- One of two arms, on each side, that set the angle of a massage chair's face rest. Locked, it must not turn; unlocked, it swings freely.
- Datum: a 6 mm rod's axis, and the pitch plane of the fixed hub's teeth. Outward is positive.
- Hub and outer arm each have 48 radial teeth, in a ring 18 to 25 mm across. The outer arm's pitch plane is at 9.4 mm.
- A spring, 8.5 mm across, sits at each toothed joint and needs 3.2 mm of depth in this part.
- A coupler turns on a 6 mm shoulder screw, 38 mm from the axis. Its face is at 2.9 mm; a rail passes at 8.6 mm.
- Unlocked, the part slides 1.1 mm outward along rod and screw.
- Loads: 25 N m from the outer arm, 280 N from the coupler.
- 4,000 a year.

The room at the tip sets the arm's thickness. Between coupler and rail there are 5.7 mm, of which 1.1 mm is needed for sliding. A 4 mm arm leaves 0.3 mm on each side.

At the axis, bosses on both faces reach the two pitch planes, 9.4 mm apart, and carry 48 teeth each. The spring pockets leave a 3 mm web between them. Teeth on both sides rule out cutting at a sensible cost, so the part is injection moulded in PA6-GF30.

The arm tapers from 28 mm at the axis to 17 mm at the tip. Where it leaves the round end it is about 24 mm wide: 280 × 24 / 384 gives 18 MPa.

The tip's hole is moulded small and reamed to 6.1 mm, for little play. A recess, 1.5 mm deep, shortens its bearing to 2.5 mm, so that the arm can tilt slightly and slide without binding as the teeth part.

CAD program (FreeCAD, mm):

```python
"""Crank. Z points outward; z = 0 is the arm's inner face, 3.2 mm out from the pitch plane of the hub's teeth."""

import math
import FreeCAD as App
import Part
from FreeCAD import Vector

PLAY = 0.3
HUB_END = 60
HUB_BOSS = 1.2
NYLON, DISC_D, ARM_D, END_D, DRAFT = 4, 25, 28, 17, 1
TEETH, TOOTH_HIGH, PARTED = 48, 0.9, 1.1  # each pair of toothed faces parts this far
POCKET_D = 18
POCKET = 3.2
ROD_BORE = 6.3
CRANK_HOLE = 6.1
TIP_RELIEF = 1.5  # leaves a short land, on which an arm rocks and slides as the teeth part
RAIL_ROOT = 4
CRANK_Y = HUB_END + HUB_BOSS + POCKET
LINK_Y = CRANK_Y + NYLON + PARTED + PLAY + RAIL_ROOT
CRANK = 38
TOOTH_STEP = 360 / TEETH


def toothed(body, *faces):
    """Adds Hirth teeth round a spring's pocket; a face is the place of its pitch plane, and the height of its boss."""
    rise, half = TOOTH_HIGH / DISC_D, math.radians(TOOTH_STEP / 2)

    def profile(r):
        low = Vector(r, 0, -rise * r)
        right = Vector(r, 2 * half * r, 3 * rise * r)
        left = Vector(r, -2 * half * r, 3 * rise * r)
        return Part.makePolygon([low, right, left, low])

    inner, outer = POCKET_D / 3, ARM_D / 2
    groove = Part.makeLoft([profile(inner), profile(outer)], True)
    for place, boss in faces:
        disc = Part.makeCylinder(DISC_D / 2, boss + 0.4 * TOOTH_HIGH, Vector(0, 0, -boss))
        pocket = Part.makeCylinder(POCKET_D / 2, 2 * POCKET, Vector(0, 0, -POCKET))
        grooves = [groove.rotated(Vector(0, 0, 0), Vector(0, 0, 1), i * TOOTH_STEP) for i in range(TEETH)]
        for shape in (disc, pocket, *grooves):
            shape.Placement = place * shape.Placement
        body = body.fuse(disc).cut(pocket).cut(grooves)
    return body.removeSplitter()


TURN = TOOTH_STEP / 2
INNER_TEETH = App.Placement(Vector(0, 0, -POCKET), App.Rotation(-TURN, 0, 180)), POCKET


def lever_arm(length, big, small, bore, tip_hole, relief):
    """A moulded arm between two round ends, on z = 0; relief is the diameter of a recess round the tip's hole."""
    slope = math.asin((big - small) / 2 / length)

    def outline(z):
        inset = 2 * z * math.tan(math.radians(DRAFT))
        a, b = big - inset, small - inset
        side = lambda x, d, way: Vector(x + d / 2 * math.sin(slope), way * d / 2 * math.cos(slope), z)
        return Part.Wire([
            Part.Arc(side(0, a, 1), Vector(-a / 2, 0, z), side(0, a, -1)).toShape(),
            Part.LineSegment(side(0, a, -1), side(length, b, -1)).toShape(),
            Part.Arc(side(length, b, -1), Vector(length + b / 2, 0, z), side(length, b, 1)).toShape(),
            Part.LineSegment(side(length, b, 1), side(0, a, 1)).toShape(),
        ])

    arm = Part.makeLoft([outline(0), outline(NYLON)], True, True)
    arm = arm.makeFillet(1, [e for e in arm.Edges if e.BoundBox.ZMin > NYLON - 0.01])
    arm = arm.cut(Part.makeCylinder(bore / 2, NYLON))
    arm = arm.cut(Part.makeCylinder(tip_hole / 2, NYLON, Vector(length, 0, 0)))
    return arm.cut(Part.makeCylinder(relief / 2, TIP_RELIEF, Vector(length, 0, NYLON - TIP_RELIEF)))


hole = CRANK_HOLE

pitch_plane = LINK_Y - POCKET - CRANK_Y

result = toothed(
    lever_arm(CRANK, ARM_D, END_D, ROD_BORE, hole, CRANK_HOLE + 2 * PLAY),
    INNER_TEETH,
    (App.Placement(Vector(0, 0, pitch_plane), App.Rotation()), pitch_plane - NYLON),
)
Part.show(result)
```
